During shipping, a laboratory dispenser's plate carrier must be tied to its pump, because otherwise only about 2.5 N of motor cogging and some rail drag keep the carrier from sliding. The pump stands on self-locking screws and is parked at a set height. Taking the carrier's upright M4 thread as datum, 11 mm deep in a flat boss 8.7 mm wide, the pump's level M4 thread, 8.5 mm deep, lies 30 mm higher and 10 mm to the side, in an upright face. The carrier slides square to that face and can bring its thread as near as 3.4 mm to it. In use the lock is stored on the rear panel, on two M4 nuts 22 mm apart, one above the other, together with its screws. The user fits and removes it with a hexagon key. One goes with each of 1,000 instruments a year.

Two threads at right angles, 30 mm apart in height and 10 mm to the side, call for a small stepped block. I mill it from 6061 aluminium, 12 mm thick and 35 mm high. Anodised red, it is easily noticed beside the pump and taken out before switching on.

The upright hole runs through the 20 mm high foot, 6 mm from the pump's face; the carrier slides to meet it. Above the foot the block narrows to 10 mm, which leaves the upright screw's head free. Its washer is 9 mm wide and ends 0.5 mm from the step; on a plain inner radius of 1.6 mm it would ride up by about 0.4 mm. I therefore sink this radius into the step as a groove, which a 3 mm cutter mills along with the outline: the foot's top stays flat right up to the step, and 8.4 mm of the block's width remain beside the groove. An M4 x 30 with its 0.8 mm washer goes 9 mm into the carrier, and an M4 x 20 goes through the 12 mm thickness and 7 mm into the pump.

A second level hole, 22 mm below the first, serves only for storage: the same two screws then hold the block on the rear panel and cannot get lost. All holes are 4.5 mm, so small errors in the parked height do not matter.

The part in CadQuery (millimetres):

```python
"""Transport lock, upright as in transport: its foot stands on z = 0, and the mouth of the carrier's thread, the brief's datum, lies at (6, 10, 0)."""

import cadquery as cq

LOCK_HOLES = [(0, 30), (0, 8)]
CLEAR = {3: 3.4, 4: 4.5}

LOCK_REACH = 10  # sideways from the pump's thread to the carrier's, with the pump parked
RELIEF = 1.6  # radius of the groove in the step's corner, which lets the upright screw's washer lie flat

lock = (
    cq.Workplane("YZ")
    .polyline([(-5, 0), (14, 0), (14, 20), (5, 20)])
    .threePointArc((5 - RELIEF, 20 + RELIEF), (5, 20 + 2 * RELIEF))
    .lineTo(5, 35)
    .lineTo(-5, 35)
    .close()
    .extrude(12)
)
lock = lock.edges("|X and (<Z or >Z)").fillet(1)
lock = lock.edges(cq.selectors.NearestToPointSelector((6, 14, 20))).fillet(0.5)

lock = lock.cut(
    cq.Workplane("YZ").pushPoints(LOCK_HOLES).circle(CLEAR[4] / 2).extrude(12)
)
lock = lock.cut(
    cq.Workplane("XY").center(6, LOCK_REACH).circle(CLEAR[4] / 2).extrude(21)
)

result = lock
```
